- Makes a fan draw room air through the base's grille, and not warm air from inside the case.
- Datum: the fan's axis.
- Fan above: frame 60 x 60, opening 57.6 across. Four M3 cap screws at (±25, ±25) have heads 5.5 across that hang 3 below the frame.
- Base below: flat steel with a round grille about 56 across.
- Gap between frame and base: 4.
- The fan is fixed to another unit. The base closes against it last, straight upward, so the gap varies a little.
- Room air with dust; no heat to speak of.
- 3,000 a year.

Because the gap closes blind at the last step, the seal has to be soft and already in place. It is a foam frame 6 mm thick, stuck to the base and squeezed to 4 mm by the fan. A third of squeeze leaves some in hand when the gap varies.

The frame is 62 mm square, 1 mm past the fan on each side to allow for poor alignment. Its 55.6 mm bore leaves 3.2 mm of foam at the narrowest place, enough to cut cleanly on a steel-rule die.

The corners are cut back by 9.5 mm to clear the screw heads. These leave only 1 mm above the base, and foam caught there would be crushed and push the base away.

The model, in CadQuery:

```python
"""Fan seal."""

import cadquery as cq

FAN_PITCH = 50
FAN_SEAL, FAN_SEAL_BORE, FAN_SEAL_T = 62, 55.6, 6  # foam, squeezed to 4 between fan and base, so that it draws room air only

notches = (  # for the screws' heads
    cq.Workplane("XY")
    .rarray(FAN_SEAL, FAN_SEAL, 2, 2)
    .rect(FAN_SEAL - FAN_PITCH + 7, FAN_SEAL - FAN_PITCH + 7)
    .extrude(FAN_SEAL_T)
    .edges("|Z")
    .fillet(3.5)
)

result = (
    cq.Workplane("XY")
    .rect(FAN_SEAL, FAN_SEAL)
    .circle(FAN_SEAL_BORE / 2)
    .extrude(FAN_SEAL_T)
    .cut(notches)
)
```
